We need the handle that levers a drive carrier into its bay and out again. Datum: pivot axis, vertical; x toward the bay's right wall, y inward, z from mid-height.

The wall's inner face lies at x 3.5 to 4.3, its front edge at y -2.5 to -2.2. A slot in it, 5 high, starts at y -0.2. Pushing in takes 70 N there, with at most 20 N at the handle's end; pulling out takes 50 N on the front edge. Nothing may swing beyond x 6.

The pin is 2.0 with a 2.1 knurl, 4 long, and must turn with the handle. Two ears of radius 2.6 hold it, 10.6 apart. A spring of 3.85 bore sits above the hub. At 60° open a wall 2 mm from the axis stops the part that enters the slot; 20 N at the end must then be survived.

The latch's nose ends at x -46.2 and holds at y 1.85. The face is 15 high and ends at x -47.7; air must pass through 400 mm² of it. The shut handle's seat lies at y -2.0, above and below a mouth that is 12.4 high and ends at y 3.2; behind it a notch, 4.6 high, runs on to y 5.4 for the part that enters the slot. Yearly need: 200,000.

The claw decides the material. Stopped at 60°, it takes 20 × 47.4 / 4.4 = 215 N at its outer end, and its 4 × 2.2 mm section sees about 128 MPa. That is the breaking stress of a glass-filled plastic. Die-cast zinc yields above 200 and forms claw, hub, heel and frame in one shot.

The claw reaches 5.2 mm, so 70 N at the slot needs 7.7 N at the end, or up to 11.4 N while the claw still enters at a slant. The heel reaches x 4.0, and its back is bevelled, so that it swings out over the wall's edge before it bears.

The handle is a frame round a window of 41.3 × 10.5 mm, which narrows with 1° of draft to 420 mm². A sleeve about 0.8 mm thick runs back from the frame to stiffen it, and its end is the catch. A 3.6 mm collar carries the spring. The bore is drilled to 2.0, so that the knurl bites.

CAD program (CadQuery, mm):

```python
"""Lever. The origin is the middle of the carrier's face, at mid-height; the pivot axis stands at x 34.4, y 4.5. The axes point as in the brief."""

import cadquery as cq
from math import radians, tan

CAST_DRAFT = 1
PLAY = 0.1
EDGE = 0.4
BEVEL = 0.3
HEIGHT = 15
SEAT_X, SEAT_Y, SEAT_R = -13.3, 2.5, 1.1  # the lever's seat
PIVOT_X = 34.4
PIVOT_Y = 4.5
EAR_R = 2.6
EAR_Z = 5.3  # the ears thicken inward to here, to bear a pull on the open lever
MOUTH_H, MOUTH_Y = 12.4, 7.7  # room for the lever's sleeve and hub
OVERTRAVEL = 0.3
WINDOW, WINDOW_H, WINDOW_R = (-10.8, 30.5), 10.5, 0.6
PAD_X, PAD_FRONT, PAD_BACK, HEEL_LIP = 31.6, 0.4, 1.6, (36.6, 37.4)  # the lower pad, and the raised lip at its end
HEEL_X, HEEL_Y = 38.4, 0.9  # the heel swings out past the bay wall's inner face, to bear on the wall's front edge
HUB_R, HUB_H, COLLAR_D, COLLAR_H = 2.5, 6, 3.6, 2 * EAR_Z - 3 * PLAY
CLAW_REACH, CLAW_FRONT, CLAW_BACK, CLAW_R, CLAW_H = 5.2, -0.2, 2, 0.8, 4
SLEEVE, SLEEVE_H, SLEEVE_Y = (-11.65, 32.15), 12.1, 7.3
CATCH_X, CATCH_Y, LAND = -12.9, 6.4, 0.3
BORE_D = 2
WALL = 1.2


def block(x, y, z):
    """A box between two x, two y and two z."""
    size = [abs(b - a) for a, b in (x, y, z)]
    return cq.Workplane("XY").box(*size, centered=False).translate((min(x), min(y), min(z)))


def window_core():
    """The air window through the lever."""
    outline = cq.Sketch().rect(WINDOW_H, WINDOW[1] - WINDOW[0]).vertices().fillet(WINDOW_R)
    return (
        cq.Workplane("ZX", origin=(sum(WINDOW) / 2, 0, 0))
        .placeSketch(outline)
        .extrude(MOUTH_Y, taper=CAST_DRAFT)
    )


left, back = SEAT_X + 3 * PLAY, SEAT_Y - OVERTRAVEL + MOUTH_H / 2 * tan(radians(CAST_DRAFT))
pivot = cq.Workplane("XY", origin=(PIVOT_X, PIVOT_Y, 0))

# Upper half of the frame, with the pad and a hollow for the bezel's ear
slope = (back - PAD_BACK) / (PIVOT_X - EAR_R / 2 - PAD_X - EDGE)
frame = (
    cq.Workplane("XY")
    .moveTo(left, -WALL)
    .lineTo(PIVOT_X, -WALL)
    .lineTo(PIVOT_X, PAD_BACK - EAR_R / 2 * slope)
    .lineTo(PAD_X + EDGE, back)
    .lineTo(left + SEAT_R, back)
    .tangentArcPoint((left, back - SEAT_R), relative=False)
    .close()
    .extrude(HEIGHT / 2, taper=CAST_DRAFT)
)
pad = (
    cq.Workplane("XY")
    .polyline([(PAD_X, -WALL), (HEEL_LIP[1], -WALL), (HEEL_LIP[1], PAD_BACK), (PAD_X, PAD_BACK)])
    .close()
    .extrude(HEIGHT / 2, taper=CAST_DRAFT)
)
# The front is straight, without draft
front = (
    cq.Workplane("XY")
    .polyline([(left - WALL, -2 * WALL), (HEEL_X + WALL, -2 * WALL), (HEEL_X + WALL, PAD_FRONT),
               (PAD_X + PAD_FRONT / 2, PAD_FRONT), (PAD_X, 0), (left - WALL, 0)])
    .close()
    .extrude(HEIGHT)
)
lever = frame.union(pad).cut(front)
lever = (
    lever.faces(">Z")
    .edges(cq.selectors.BoxSelector((left, -PLAY, 0), (HEEL_X, PAD_FRONT + PLAY, HEIGHT)))
    .chamfer(BEVEL)
)

# The heel, with its lip; its back is bevelled, so that it swings out over the bay's edge before it bears
heel = (
    cq.Workplane("XY")
    .polyline([(HEEL_LIP[0], PLAY), (HEEL_LIP[1], PLAY), (HEEL_X, HEEL_Y - BEVEL), (HEEL_X, HEEL_Y),
               (HEEL_LIP[1], PAD_BACK), (HEEL_LIP[0] - EDGE, PAD_BACK), (HEEL_LIP[0] - EDGE, HEEL_Y)])
    .close()
    .extrude(HEIGHT / 2, taper=CAST_DRAFT)
)

# The sleeve stiffens the frame and ends in the catch
sleeve = (
    cq.Workplane("XY")
    .polyline([(SLEEVE[0], WALL), (SLEEVE[1], WALL), (SLEEVE[1], SLEEVE_Y), (CATCH_X + LAND, SLEEVE_Y),
               (CATCH_X, SLEEVE_Y - LAND), (CATCH_X, CATCH_Y), (SLEEVE[0], CATCH_Y)])
    .close()
    .extrude(SLEEVE_H / 2, taper=CAST_DRAFT)
)
ear_room = block((PIVOT_X - EAR_R - 3 * PLAY, PIVOT_X), (back, MOUTH_Y), (COLLAR_H / 2, HEIGHT))  # room for the ear
lever = lever.union(heel).union(sleeve).cut(ear_room)

# Hub, claw and the collar that carries the spring
hub = (
    pivot.moveTo(-EAR_R, WALL - PIVOT_Y)
    .lineTo(HUB_R, WALL - PIVOT_Y)
    .lineTo(HUB_R, 0)
    .tangentArcPoint((0, HUB_R), relative=False)
    .lineTo(-EAR_R, HUB_R)
    .close()
    .extrude(HUB_H / 2, taper=CAST_DRAFT, combine=False)
)
claw = (
    pivot.moveTo(0, CLAW_FRONT)
    .lineTo(CLAW_REACH - BEVEL, CLAW_FRONT)
    .tangentArcPoint((CLAW_REACH, CLAW_FRONT + BEVEL), relative=False)
    .lineTo(CLAW_REACH, CLAW_BACK - CLAW_R)
    .tangentArcPoint((CLAW_REACH - CLAW_R, CLAW_BACK), relative=False)
    .lineTo(0, CLAW_BACK)
    .close()
    .extrude(CLAW_H / 2, combine=False)
)
collar = pivot.circle(COLLAR_D / 2).extrude(COLLAR_H / 2, taper=CAST_DRAFT, combine=False)
lever = lever.union(hub).union(claw).union(collar)

lever = lever.union(lever.mirror("XY"))
lever = lever.cut(window_core())
lever = (
    lever.faces("<Y")
    .edges(cq.selectors.BoxSelector(
        (WINDOW[0] - EDGE, -EDGE, -WINDOW_H / 2 - EDGE),
        (WINDOW[1] + EDGE, EDGE, WINDOW_H / 2 + EDGE),
        boundingbox=True,
    ))
    .chamfer(BEVEL)
)
bore = pivot.circle(BORE_D / 2).extrude(HEIGHT, both=True, combine=False)

result = lever.cut(bore)
```
